- The floor of a hanging robot claw: it carries the control board on top and the finger servos' holder below, and hangs from the roof.
- Datum: middle of the top face, z up.
- Roof: underside at z = 26, with four round seats on a 44 mm square, 6.2 mm wide and 1 mm deep. Each has a 2.8 mm hole through its 2 mm floor.
- Board: 48 x 36 x 1.2 mm, with 2.5 mm holes at x = -19 and -2.5, y = ±14. Solder tails stand 1.2 mm below it.
- Holder: flat top, 1.7 mm pilot holes 7.5 mm deep at (-17.5, 0) and (-8.5, 0), under the board.
- A battery fills the space above z = 12.5 for 8.5 mm either side of y = 0.
- Load: up to 12 N pull at one roof seat.
- Indoors; one a year.

One PETG print makes the plate, the roof's pillars and the board's bosses together, so there are no loose spacers. It prints on its underside with everything standing up.

- The plate is 50 mm square and 3 mm thick.
- Four 5.5 mm pillars rise 27 mm, 1 mm of it in the roof's seats. They stand 1.25 mm clear of the board's long edges. The pull runs across their layers, so they are printed solid: 12 N on 21 mm² is 0.6 MPa.
- Each pillar has a 1.7 mm pilot hole, 9 mm deep. A 2.2 x 9.5 tapping screw bites 7.5 mm in it after passing the seat's floor.
- The board stands on four 3.5 mm bosses. That clears the 1.8 mm heads of the holder's screws and the 1.2 mm solder tails above them.
- Two 2.5 mm holes let the holder be screwed on from above before the board goes in.

CAD program (CadQuery, mm):

```python
"""Deck."""

import cadquery as cq

BOARD_SCREWS = [(x, y) for x in (-19, -2.5) for y in (-14, 14)]
DECK, DECK_T, DECK_R = 50, 3, 3
PILLAR_PITCH, PILLAR_D, PILLAR_H, PILLAR_SUNK = 44, 5.5, 26, 1
BOSS_D, BOSS_H = 5.5, 3.5
TAP_PILOT, TAP_CLEAR, TAP_DEPTH = 1.7, 2.5, 9  # for 2.2 tapping screws
HOLDER_SCREWS = [(-17.5, 0), (-8.5, 0)]

deck = (
    cq.Workplane("XY")
    .rect(DECK, DECK)
    .extrude(-DECK_T)
    .edges("|Z")
    .fillet(DECK_R)
)

pillars = (
    cq.Workplane("XY")
    .rarray(PILLAR_PITCH, PILLAR_PITCH, 2, 2)
    .circle(PILLAR_D / 2)
    .extrude(PILLAR_H + PILLAR_SUNK)
    .faces(">Z")
    .edges()
    .chamfer(0.3)
)

bosses = cq.Workplane("XY").pushPoints(BOARD_SCREWS).circle(BOSS_D / 2).extrude(BOSS_H)

result = (
    deck.union(pillars)
    .union(bosses)
    .copyWorkplane(cq.Workplane("XY"))
    .pushPoints(BOARD_SCREWS)
    .circle(TAP_PILOT / 2)
    .cutThruAll()
    .copyWorkplane(cq.Workplane("XY", origin=(0, 0, PILLAR_H + PILLAR_SUNK)))
    .rarray(PILLAR_PITCH, PILLAR_PITCH, 2, 2)
    .hole(TAP_PILOT, TAP_DEPTH)
    .copyWorkplane(cq.Workplane("XY"))
    .pushPoints(HOLDER_SCREWS)
    .hole(TAP_CLEAR)
)
```
